- Strikes a fixed polyurethane buffer when a trolley reaches the end of its track.
- Buffer: 50 across, with its axis 255 above the floor and in line with the wheel.
- Wheel mount behind it: a flat plate 50 wide, from 289 to 297 above the floor, on two upright cheeks. All of them end 65 from the wheel's axle. The cheeks are 8 thick and 34 apart, and their end edges run down to 255; below that they slope away.
- The wheel's flange has a radius of 56.
- Two buffers share 93 J from a full trolley, which I take as about 4 kN each.
- 960 a year; indoor use.

The wheel mount has only thin edges at its end, which would cut into a soft buffer. A flat plate across them gives the buffer a full face. I make it 50 wide, like the mount, and 67 high, from 230 to 297, so the whole 50 mm buffer lands on it.

The cheeks back the upper half only. Below 255 the plate stands free, and about 2 kN acts there some 11 below the support, 21 N m. At 8 thick and 50 wide the modulus is 533 mm3, so the stress is 40 MPa, easy for S235.

It is a plain laser-cut rectangle, welded to the plate's edge and the ends of both cheeks, where it also ties the cheeks together. Its inner face stays 9 from the wheel's flange. It needs no holes.

CAD program (CadQuery, mm):

```python
"""Bumper, drawn lying flat: Y is the height above the floor, and Z points from the wheel towards the buffer."""

import cadquery as cq

BUMPER_T = 8
BUMPER_H = 67
TUBE_W = 50
TUBE_H = 100
DECK_T = 3
PALLET_TOP = 400
CHASSIS_Z = PALLET_TOP - DECK_T - TUBE_H


def make_bumper():
    return (
        cq.Workplane("XY")
        .center(0, CHASSIS_Z - BUMPER_H / 2)
        .rect(TUBE_W, BUMPER_H)
        .extrude(BUMPER_T)
    )


result = make_bumper()
```
